A telescopic strut needs its front end closed and its rod guided. The housing is an 80 mm square aluminium section with 10 mm corner radii and a 64 mm bore. Its end face, our datum, has four M6 threads at ±31 by ±31.

The rod is 50 mm in diameter, chromed, and slides 600 mm. It runs in a bought bush, 50 x 55 x 40, behind a metal-cased wiper, 50 x 66 x 11, which keeps chips out. At the shortest stroke the fitting on the rod's tip comes to 113 mm from the datum. A rubber ring, 52 x 63 x 15, is glued to this part's inner end and stops the piston; an overrun can pull with 18.1 kN.

The further apart the bush and the piston are, the steadier the rod. Each robot has three struts, so 120 a year.

Guiding comes first, so the bush sits far forward. The cap stands 80 mm out from the housing, with the bush's 55 mm seat from 35 to 76 mm. The wiper is pressed 4 mm into a 66 mm seat in front of it. With the wiper's face at 87 mm, 26 mm remains to the rod's fitting.

A 63.92 mm spigot, 15 mm long, centres the cap in the housing's bore and carries the rubber ring. The flange is 12 mm thick and milled to the housing's 80 mm square.

The neck is 76 mm round. That leaves 5 mm of wall round the wiper, and it passes the heads of the four M6 screws by 0.8 mm. Those screws share the 18.1 kN at 4.5 kN each.

Aluminium 6061 is enough, since the bought bush does the wearing. The cap is turned, then its flange is milled and drilled.

CAD program (build123d, mm):

```python
"""Nose cap."""

import functools
import math
from build123d import *

FIT = 0.04  # off a spigot that locates
CLEAR = {3: 3.4, 4: 4.5, 5: 5.5, 6: 6.6, 8: 9, 10: 11, 12: 13.5, 16: 17.5}
HOUSING_W = 80
HOUSING_R = 10
HOUSING_BORE = 64
TIE = 31  # corner screws
NOSE_D, NOSE_FLANGE, NOSE_L, NOSE_SPIGOT = 76, 12, 80, 15
BUSH_D = 55
BUSH_L = 40
WIPER_D = 66
WIPER_IN = 4
ROD_D = 50
DOWN = (Align.CENTER, Align.CENTER, Align.MAX)


def counterclockwise(points):
    area = sum(a[0] * b[1] - b[0] * a[1] for a, b in zip(points, points[1:] + points[:1]))
    return points if area > 0 else points[::-1]


def chamfered(points):
    """Corners (r, z), or (r, z, chamfer), as plain points."""
    out = []
    for before, here, after in zip(points[-1:] + points[:-1], points, points[1:] + points[:1]):
        if len(here) == 2:
            out.append(here)
            continue
        for other in (before, after):
            share = here[2] / math.dist(here[:2], other[:2])
            out.append((here[0] + (other[0] - here[0]) * share, here[1] + (other[1] - here[1]) * share))
    return out


def half_section(points):
    """The sketch that is revolved about z."""
    with BuildSketch(Plane.XZ) as sketch:
        Polygon(*counterclockwise(chamfered(points)), align=None)
    return sketch.sketch


def grid(half_x, half_y, z=0, turn=Location()):
    return [Pos(sx * half_x, sy * half_y, z) * turn for sx in (1, -1) for sy in (1, -1)]


def holes(places, d, depth, above=0):
    with Locations(*[place * Pos(0, 0, above) for place in places]):
        Cylinder(d / 2, depth + above, align=DOWN, mode=Mode.SUBTRACT)


TIES = grid(TIE, TIE)
NOSE_CAP = [(ROD_D / 2 + 1, -NOSE_SPIGOT, 0.5), (HOUSING_BORE / 2 - FIT, -NOSE_SPIGOT, 1), (HOUSING_BORE / 2 - FIT, 0), (53, 0), (53, NOSE_FLANGE), (NOSE_D / 2, NOSE_FLANGE), (NOSE_D / 2, NOSE_L, 1.5),
            (WIPER_D / 2, NOSE_L, 0.5), (WIPER_D / 2, NOSE_L - WIPER_IN), (BUSH_D / 2, NOSE_L - WIPER_IN, 0.8), (BUSH_D / 2, NOSE_L - WIPER_IN - BUSH_L - 1), (ROD_D / 2 + 1, NOSE_L - WIPER_IN - BUSH_L - 1)]


@functools.cache
def make_nose_cap():
    with BuildPart() as cap:
        revolve(half_section(NOSE_CAP), Axis.Z)
        with BuildSketch():
            RectangleRounded(HOUSING_W, HOUSING_W, HOUSING_R)
        extrude(amount=NOSE_L, both=True, mode=Mode.INTERSECT)
        holes([Pos(0, 0, NOSE_FLANGE) * tie for tie in TIES], CLEAR[6], NOSE_FLANGE)
    return cap.part


result = make_nose_cap()
```
